A battery pack of 195 g lies in a bay under a robot vacuum and must not rattle. Please design a pad to go between pack and bay roof; two are fitted, one to each side.

Take the centre of the bay's roof as datum. The bay is 68 mm long and 76 wide. The pack is 67 by 74.5, and its top lies 2.0 mm under the roof. That top is flat out to 27.7 mm from the middle and then rounds off with a 9.5 mm radius. The roof has a 40 by 40 mm opening, centred across the bay and 4.5 mm off centre along it, through which the pack's plug is reached, and which must stay free.

The pack is pushed up from below and held by a door. The robot is turned over for cleaning. 100,000 pads a year.

The gap is fixed at 2.0 mm but will scatter with mouldings and pack, so the pad should be soft and thicker than the gap. I take 3 mm foam, squeezed by a third.

It is 50 by 10 mm, with 2 mm corners that don't lift. At that width it fits beside the opening, from 22 to 32 mm off the middle. Its outer part lies over the pack's rounding and is squeezed less, so about 430 mm² works. Soft EPDM gives some 4 kPa at a third, which is 1.7 N a pad and 3.4 N for the two. The pack weighs 1.9 N, so it stays put with the robot either way up, and the door is hardly loaded.

A plain outline without holes is cut from self-adhesive sheet with a steel-rule die.

CAD program (CadQuery, mm):

```python
"""Battery pad, not yet squeezed.

Drawn about its own centre: X along the bay, Z up, its glued face at z = 3.
In place that face lies on the bay's roof, its middle 27 mm to either side of the roof's centre.
"""

import cadquery as cq

pad = cq.Workplane("XY").rect(50, 10).extrude(3).edges("|Z").fillet(2)

result = pad
```
